Goods 30 to 110 mm wide, from fruit to cartons, are held between three of these, and each must shape itself to the goods without air or sensors. It sits in a rigid channel 43 mm long, 20 mm wide and 10 mm deep. From the middle of the channel's floor, two M3 cross screws pass 15 mm to either side and 5 mm up. The channel swings the part 45° toward the goods, which press on it with 10 N at 63.5 mm above the floor. Above the floor there is room for 130 mm. The part wears and is replaced by the user. Yearly need is 600, plus spares, for dry rooms at 10 to 40 °C.

Two walls that meet at a tip, tied by ribs, curl toward whatever presses on one of them. I make this triangle in TPU, about 108 mm long with its root.

The walls are 2.8 mm thick at the side faces and 3.5 mm in mid-width. Six ribs at 10 mm pitch are 3.4 mm thick in the middle and necked to 1.6 mm at both walls, measured at the side faces, so they bend there like hinges. Eleven ridges, 1.1 mm high, give the gripping face its hold.

One mould serves every finger and its spares. It parts in mid-width, with 3° of draft in the windows and 1° outside. This makes the ribs 1 mm thicker at the parting.

An opening of 21 × 7 mm in the root leaves walls of about 3 mm above and below it, so that the middle of the root cools like the rest. Above the screw holes the root stays up to 7.5 mm thick, twice the walls: it cools last there, which sets the moulding time, and may sink. The screw holes taper from 3.8 to 3.1 mm and still pass M3. How far the finger bends at 10 N is to be tested.

The part in CadQuery (millimetres):

```python
"""Finger. The origin is the hinge on which its channel swings; the middle of the channel's floor is at x = 14, z = 11.5. The ridged face looks toward -x, and the mould parts at y = 0."""

import math
import cadquery as cq

ROOT_L = 43
ROOT_X = 14  # middle of the root
ROOT_Z = 11.5  # the seat
ROOT_H = 10
ROOT_SCREWS = 30  # apart
FINGER_W = 20
FINGER_L = 100  # root to the apex of the walls
FINGER_WALL = 3
FINGER_TIP_R = 0.4
RIBS, RIB_PITCH, RIB_FIRST = 6, 10, 13.5  # first rib above the root
RIB_T, RIB_NECK_T = 3.4, 1.6  # at the side faces
RIB_NECK_L, RIB_TAPER_L = 1.5, 1.5
RIDGES, RIDGE_PITCH, RIDGE_FIRST = 11, 8, 13.5  # along the grip face
RIDGE_W, RIDGE_H = 1.9, 1.1  # at the parting
WINDOW_DRAFT, OUTER_DRAFT = 3, 1
ROOT_HOLE_D = 3.8  # at the wide end; 3.1 at the other
ROOT_CORE = (21, 7, 2)  # length, height and corner of the opening that evens the root's walls, between the channel's sides
ROOT_TOP = ROOT_Z + ROOT_H
ROOT_HOLES = [(ROOT_X + side * ROOT_SCREWS / 2, ROOT_Z + ROOT_H / 2) for side in (-1, 1)]
FINGER_SLOPE = ROOT_L / 2 / FINGER_L
FINGER_HALF = math.degrees(math.atan(FINGER_SLOPE))
SILL_Z, APEX_Z = ROOT_TOP + FINGER_WALL, ROOT_TOP + FINGER_L
WINDOW_APEX_Z = APEX_Z - FINGER_WALL / math.sin(math.radians(FINGER_HALF))
RIB_HEIGHTS = [ROOT_TOP + RIB_FIRST + rib * RIB_PITCH for rib in range(RIBS)]
RIB_GROWTH = FINGER_W / 2 * math.tan(math.radians(WINDOW_DRAFT))  # per face, from the side to the parting
FINGER_SIDE = cq.Plane.named("XZ", origin=(0, -FINGER_W / 2, 0))


def root_cores():
    """The two screw holes and the opening in a finger's root; they taper from one side, which keeps the moulding on the ejector half."""
    length, height, corner = ROOT_CORE
    holes = (
        cq.Workplane(FINGER_SIDE)
        .pushPoints(ROOT_HOLES)
        .circle(ROOT_HOLE_D / 2)
        .extrude(-FINGER_W, taper=OUTER_DRAFT)
    )
    opening = (
        cq.Workplane(FINGER_SIDE)
        .center(ROOT_X, (ROOT_Z + SILL_Z) / 2)
        .placeSketch(cq.Sketch().rect(length, height).vertices().fillet(corner))
        .extrude(-FINGER_W, taper=OUTER_DRAFT)
    )
    return holes.union(opening)


inner, outer = ROOT_X - ROOT_L / 2, ROOT_X + ROOT_L / 2
side = (
    cq.Sketch()
    .polygon([(inner, ROOT_Z), (outer, ROOT_Z), (outer, ROOT_TOP), (ROOT_X, APEX_Z), (inner, ROOT_TOP), (inner, ROOT_Z)])
    .vertices(">Y")
    .fillet(FINGER_TIP_R)
)
finger = cq.Workplane("XZ").placeSketch(side).extrude(FINGER_W / 2, taper=OUTER_DRAFT)

# grip ridges
ridges = (
    cq.Workplane("XZ", origin=(inner, 0, ROOT_TOP))
    .transformed(rotate=(0, 0, -FINGER_HALF))
    .pushPoints([(0, RIDGE_FIRST + ridge * RIDGE_PITCH) for ridge in range(RIDGES)])
    .slot2D(2 * RIDGE_H, RIDGE_W)
    .extrude(FINGER_W / 2, taper=OUTER_DRAFT)
)
finger = finger.union(ridges)

half = (WINDOW_APEX_Z - SILL_Z) * FINGER_SLOPE
windows = (
    cq.Workplane(FINGER_SIDE)
    .polyline([(ROOT_X - half, SILL_Z), (ROOT_X + half, SILL_Z), (ROOT_X, WINDOW_APEX_Z)])
    .close()
    .extrude(-FINGER_W / 2, taper=WINDOW_DRAFT)
)
for z in RIB_HEIGHTS:  # ribs, necked so that they hinge at both walls
    half = (WINDOW_APEX_Z - z) * FINGER_SLOPE
    neck, full = half - RIB_NECK_L, half - RIB_NECK_L - RIB_TAPER_L
    end = [(full, -RIB_T / 2), (neck, -RIB_NECK_T / 2), (neck, RIB_NECK_T / 2), (full, RIB_T / 2)]
    necks = (
        cq.Workplane("XZ", origin=(ROOT_X, 0, z))
        .rect(2 * half + FINGER_WALL + 2 * RIB_GROWTH, RIB_NECK_T + 2 * RIB_GROWTH)
        .extrude(FINGER_W / 2, taper=WINDOW_DRAFT)
    )
    rib = (
        cq.Workplane("XZ", origin=(ROOT_X, 0, z))
        .polyline(end + [(-x, -y) for x, y in end])
        .close()
        .offset2D(RIB_GROWTH, "intersection")
        .extrude(FINGER_W / 2, taper=WINDOW_DRAFT)
    )
    windows = windows.cut(necks).cut(rib)

finger = finger.cut(windows).mirror("XZ", union=True).cut(root_cores())

result = finger
```
